- Pivot for one end of an electric actuator that raises and lowers a launch arm on a catamaran.
- Datum: the actuator's mid-plane.
- Actuator eye: 20 mm wide, bore 20.05 mm, stainless at one end and aluminium at the other.
- Support on one side only: a 12 mm aluminium lug, its face 18 mm from the datum, with a 10.4 mm hole.
- An M10 bolt with a 30 mm washer passes through everything and must be fully tightened without pinching the eye.
- 4,000 N across the axis. The eye swings about 3 degrees at the aluminium end and 32 degrees at the stainless one, slowly.
- Salt spray; greasing is rare.
- 40 a year.

A bolt that is tight and an eye that is free call for a sleeve slightly longer than the eye is wide. The journal is 20.4 mm long, so the washer clamps the sleeve and leaves the eye 0.4 mm of float.

A 19.95 mm journal straight in the eye would carry 4,000 / (20 x 20) = 10 MPa. Phosphor bronze bears that pressure at slow speed with little grease and stands salt itself, but in salt spray it makes the aluminium eye and lug that it touches corrode. So the sleeve is stainless steel 316, with its collar bedded on the lug in insulating paste, and its journal is 17.9 mm across, to run in a polymer plain bush 18 x 20 x 20 in each eye. One bush is bought with each sleeve. The bush carries 4,000 / (17.9 x 20) = 11.2 MPa and must be rated for 20 MPa or more.

A 7.8 mm collar fills the gap to the lug. It is 30 mm across because the load overhangs by 18 mm: 72 N m tries to tip the sleeve, and a 15 mm radius needs about 4.8 kN from the bolt to resist it. At the collar the sleeve bends with 40.8 N m / 504 mm³ = 81 MPa; stainless steel 316 yields at about 205 MPa. It is turned in one setting, with a 10.2 mm bore.

The part in CadQuery (millimetres):

```python
"""Ram trunnion. z = 0 is the collar's face on the lug; the actuator's mid-plane is at z = 18."""

import cadquery as cq

RAM_EYE_W = 20
RAM_BUSH_BORE, RAM_BUSH_PLAY = 18, 0.1  # a polymer plain bush 18 x 20 x 20 lines the eye
RAM_COLLAR = 7.8

TRUNNION_L = RAM_COLLAR + RAM_EYE_W + 0.4

r = (RAM_BUSH_BORE - RAM_BUSH_PLAY) / 2
trunnion = (
    cq.Workplane("XY")
    .circle(15)
    .extrude(RAM_COLLAR)
    .faces(">Z")
    .workplane()
    .circle(r)
    .extrude(TRUNNION_L - RAM_COLLAR)
    .faces(">Z")
    .chamfer(0.5)
    .faces(">Z")
    .workplane()
    .hole(2 * 5.1)
)

result = trunnion
```
